- Hides the wheel nut of a robot mower, and carries the accent colour that each retailer picks. The maker can't paint.
- Datum: the wheel's axis; z = 0 at the wheel's inner face, z outward.
- Shaft end at z 30.5; the wheel's centre is 49 mm across and ends at z 26.
- Five wheel spokes, 72° apart. At z 30 they are 22 wide at radius 18 and 14 at radius 73, with sides at 4°. Their tops arch through z 24, 33 and 31.6 at radii 12, 50 and 80.
- Midway between the spokes the wheel has five slots, 9.8 wide at z 27 and narrower inward, from radius 25.3 to 28.7. The edge behind each lies at about z 6.8.
- Must come off for service without damage, and stay on over bumps.
- Nothing may stand out past z 42.
- Sun, rain, grass; 40,000 a year.

With no paint, the colour must be in the plastic, and it must last in the sun: ASA, injection moulded.

The middle is a shallow cap with 1.9 mm of air over the shaft's end. Its highest ring lies at z 38. Five arms, 2.1 mm thick, lie along the spokes' arched tops. They are 1.3 mm narrower on each side, so small errors between the two mouldings don't show as an overhang.

Five legs reach through the slots and hook behind the web. Each is 2.1 mm thick at its root and bends over about 21 mm. Its barb has to give way by 0.66 mm, which strains the root by 1.5 × 2.1 × 0.66 / 21² = 0.5%, little enough for repeated use. The barbs slope on both sides, so the cover goes on by hand and can be pried off again. The legs taper in width toward their tips and find the slots easily.

The model, in CadQuery:

```python
"""Hub cover."""

import math
import cadquery as cq


def tan(degrees):
    return math.tan(math.radians(degrees))


def turned(profile):
    """The solid of revolution of an outline of (radius, height)."""
    return cq.Workplane("XZ").polyline(profile).close().revolve(360, (0, 0, 0), (0, 1, 0))


def around(shape, count, first=0.0):
    """Copies of a feature, evenly spaced about the axis."""
    return [shape.rotate((0, 0, 0), (0, 0, 1), first + 360 * k / count) for k in range(count)]


SPOKES = 5
SPOKE_CROWN = [(12, 24), (50, 33), (80, 31.6)]
SPOKE_ROOT, SPOKE_TIP, SPOKE_END = 11, 7, 73
LEG_R, LEG_T, LEG_W, LEG_TAPER, BARB, CATCH_Z, COVER_FOOT = 26.4, 2, 9, 3, 0.7, 5.9, 27  # snap legs of the hub cover, ramped both ways so that it can be pried off


def crown(lift, low=0):
    """The round body under the spokes' arched tops."""
    (r0, z0), (r1, z1), (r2, z2) = SPOKE_CROWN
    return (
        cq.Workplane("XZ")
        .moveTo(r0, z0 + lift)
        .threePointArc((r1, z1 + lift), (r2, z2 + lift))
        .lineTo(r2, low)
        .lineTo(r0, low)
        .close()
        .revolve(360, (0, 0, 0), (0, 1, 0))
        .rotate((0, 0, 0), (0, 0, 1), 180)
    )


def spoke(inset, start, draft=4):
    """One spoke's outline along +x, narrower by an inset."""
    blend = 5.5 - inset / 2

    def outline(z):
        g = (30 - z) * tan(draft) - inset
        x, y = SPOKE_END + g, SPOKE_TIP + g
        side = math.hypot(x - start, SPOKE_ROOT - SPOKE_TIP)
        side_x = x - blend * (x - start) / side
        side_y = y + blend * (SPOKE_ROOT - SPOKE_TIP) / side
        end_y = y - min(blend, 0.45 * 2 * y)
        return (
            cq.Workplane("XY", origin=(0, 0, z))
            .moveTo(start, -SPOKE_ROOT - g)
            .lineTo(side_x, -side_y)
            .bezier([(x, -y), (x, -end_y)], includeCurrent=True)
            .lineTo(x, end_y)
            .bezier([(x, y), (side_x, side_y)], includeCurrent=True)
            .lineTo(start, SPOKE_ROOT + g)
            .close()
            .val()
        )

    return cq.Workplane(obj=cq.Solid.makeLoft([outline(4), outline(38)], True))


r = LEG_R + LEG_T
cover = turned([(0, 34.6), (3, 34.6), (12, 34), (13, 35.4), (16.5, 38), (23.5, 38), (24.8, 37), (r - 0.3, COVER_FOOT), (0, COVER_FOOT)])

arm = spoke(1.3, 22).intersect(crown(2.2, 5)).cut(crown(0.1))
for shape in around(arm, SPOKES):
    cover = cover.union(shape, clean=False)

legs = turned([(LEG_R - 1, COVER_FOOT), (LEG_R - 1, 2.5), (r - 0.7, 2.5), (r + 0.2 + BARB, CATCH_Z - 0.6), (r + 0.2 + BARB, CATCH_Z), (r, CATCH_Z + 0.2 + BARB), (r - 0.3, COVER_FOOT)])
leg_tip = LEG_W / 2 - (COVER_FOOT - 2) * tan(LEG_TAPER)
leg_sides = (
    cq.Workplane("YZ", origin=(20, 0, 0))
    .polyline([(-leg_tip, 2), (leg_tip, 2), (LEG_W / 2, COVER_FOOT), (-LEG_W / 2, COVER_FOOT)])
    .close()
    .extrude(12)
)
for shape in around(legs.intersect(leg_sides), SPOKES, 180 / SPOKES):
    cover = cover.union(shape, clean=False)

cover = cover.cut(turned([(0, 32.4), (3, 32.4), (13, 31.8), (17.2, 35.8), (23, 35.8), (LEG_R - 0.4, COVER_FOOT), (LEG_R, 2), (0, 2)]), clean=False)

rod = cq.Workplane("XY", origin=(0, 0, 20)).circle(r + 1.5).extrude(20)
notch = spoke(-0.2, 20).intersect(crown(0.1, 5)).intersect(rod)
for shape in around(notch, SPOKES):
    cover = cover.cut(shape, clean=False)

result = cover.solids()
```
